Inside a track tensioner, a heavy coil spring surrounds a grease barrel and lets it recoil when a stone enters the track. This seat supports the spring's rear end. Measured from that end, with forward positive, the spring is 125 mm outside and 75 mm inside, and a bulkhead lies at -12 mm, with an opening for the barrel's head, 64 mm across with two flats 57 mm apart. The barrel is 55 mm across; its rear head is 63 mm with two flats 56 mm apart, and the head's front shoulder rests at +13 mm. At rest the head must hold the spring's preload of 26.7 kN through the seat, so that the unit can be handled as one piece. In recoil the barrel slides 25 mm rearward and the seat presses on the bulkhead with 39.5 kN. The beam around it is 130 mm wide inside. Grease and some mud are present. 300 a year.

All the working faces are round and share one axis, so the seat is turned from C45 bar.

A flange 120 mm across and 12 mm thick takes the spring and fits the beam with 5 mm to spare each side. A 73 mm spigot centres the coil with 1 mm all round.

The barrel's head has to sit 13 mm inside the spring, so the spigot is hollow. A 63.5 mm pocket receives the head and leaves it free to slide out rearward. An 8 mm floor with a 55.3 mm bore stops it going forward, which makes the spigot 21 mm long.

At rest, 26.7 kN bears on about 580 mm² of the head's shoulder, or 46 MPa. The spigot's 4.75 mm wall is pulled at 26 MPa. The flange bends at about 65 MPa between spring and spigot. During recoil the bulkhead backs it directly.

The part in CadQuery (millimetres):

```python
"""Rear seat. The barrel's head rests in its pocket, and so closes the preload.
The spring's rear end is at z = 0. z points to the rear, so the brief's forward places have the opposite sign here."""

import cadquery as cq

IDLER_D = 330
LET_IN = 55
RECOIL = 25
YOKE_Y, YOKE_T = IDLER_D / 2 + 5, 25
SPRING = (25, 125, 7.75, 347, 295)
BARREL_Y = YOKE_Y + YOKE_T + LET_IN
BARREL_D = 55
NUT_W = 11
SEAT_OD = 120
SPRING_SEAT_T = 12
SPIGOT_D = 73
SEAT_FLOOR = 8
SPRING_Y = BARREL_Y + 1 + NUT_W + SPRING_SEAT_T
SEAT_Y = SPRING_Y + SPRING[4]
BULKHEAD_Y = SEAT_Y + SPRING_SEAT_T
HEAD_D = 63
HEAD_Y = BULKHEAD_Y - RECOIL

SEAT_BORE, SEAT_POCKET_D, SEAT_POCKET_AT = BARREL_D + 0.3, HEAD_D + 0.5, HEAD_Y - SEAT_Y


def spring_seat(spigot):
    """The outside of a seat. The spring stands on z = 0, round the spigot."""
    return [(SPIGOT_D - 2, -spigot), (SPIGOT_D, 1 - spigot), (SPIGOT_D, 0), (SEAT_OD, 0), (SEAT_OD, SPRING_SEAT_T - 1), (SEAT_OD - 2, SPRING_SEAT_T)]


REAR_SEAT = spring_seat(SEAT_FLOOR - SEAT_POCKET_AT), [(SEAT_POCKET_D + 1, SPRING_SEAT_T), (SEAT_POCKET_D, SPRING_SEAT_T - 0.5), (SEAT_POCKET_D, SEAT_POCKET_AT),
                                                       (SEAT_BORE, SEAT_POCKET_AT), (SEAT_BORE, SEAT_POCKET_AT - SEAT_FLOOR)]
outline = REAR_SEAT[0] + REAR_SEAT[1]

ring = (
    cq.Workplane("XZ")
    .polyline([(d / 2, z) for d, z in outline])
    .close()
    .revolve(360, (0, 0), (0, 1))
)

result = ring
```
